Each joint of our robot arm has a status lamp on the circuit board beneath its plastic end cap. Design the window through which people see it from across a workshop, in any colour the lamp shows.

The cap's wall is 2.2 mm polypropylene with a Ø12 hole. From the outside, the hole is widened to Ø13 for the first 1 mm. The window goes in from the inside before the cap is fitted, and it should stay put without being reached again. Moving cables pass 1.7 mm behind the wall. The outside gets wiped and knocked, so nothing should stand proud. Dust and splashes must stay out. 500 a year.

The lamp should glow as a disc, not show as a point, so the window is frosted polycarbonate. It is also tough enough for knocks. At 500 a year it is turned from rod and parted off, with no mould to pay for.

It holds itself by a snap. A Ø15 collar, 1 mm thick, stops against the inside of the wall and leaves 0.7 mm to the cables. The Ø12.08 shank is slightly larger than the hole, but its 0.08 mm of squeeze is no sure seal, as a moulded polypropylene hole of this size varies by about ±0.1 mm. A thin ring of alkoxy-cure silicone, which doesn't attack polycarbonate, therefore goes under the collar before the window is pushed in. Silicone doesn't stick to bare polypropylene, so the inside of the wall round the hole is first brushed with a primer for polypropylene that suits the silicone; at the bottom of the cap a brush is easier to use than a flame. The primer must be dry before the window goes in, as its solvent can craze polycarbonate. Silicone that is squeezed out round the collar is wiped off, and the rest cures for a day before the cap is fitted over the cables. At the front a solid Ø12.6 barb is pushed through the Ø12 hole, which stretches by 5%, as polypropylene can for once, and closes behind the barb when that reaches the Ø13 step. A 0.5 mm chamfer leads it in.

Between collar and barb there is 1.3 mm for 1.2 mm of wall, so the barb clears the edge and the hole can close fully behind it. This 0.1 mm of play is also the most silicone that can stay under the collar, so the front ends flush with the cap or up to 0.1 mm below it, and the cables keep at least 0.6 of their 0.7 mm.

The model, in CadQuery:

```python
"""Status lens. The cap's outside lies at z = -94, and the lens's front faces -z; z is the hole's axis."""

import cadquery as cq

EASY = 0.04
CAP_END = -94
CAP_WALL = 2.2
LENS_R = 6
LENS_BARB = 0.3
LENS_SINK = 1

# Fitted with a thin ring of alkoxy-cure silicone under the collar, on a wall primed for it: the shank alone is no sure seal
LENS = [
    (0, CAP_END + CAP_WALL + 1),
    (LENS_R + 1.5, CAP_END + CAP_WALL + 1),
    (LENS_R + 1.5, CAP_END + CAP_WALL),
    (LENS_R + EASY, CAP_END + CAP_WALL),
    (LENS_R + EASY, CAP_END + LENS_SINK - 0.1),
    (LENS_R + LENS_BARB, CAP_END + LENS_SINK - 0.1),
    (LENS_R + LENS_BARB, CAP_END),
    (0, CAP_END),
]

result = (
    cq.Workplane("XZ")
    .polyline(LENS)
    .close()
    .revolve(360, (0, 0), (0, 1))
    .faces("<Z")
    .edges()
    .chamfer(0.5)
)
```
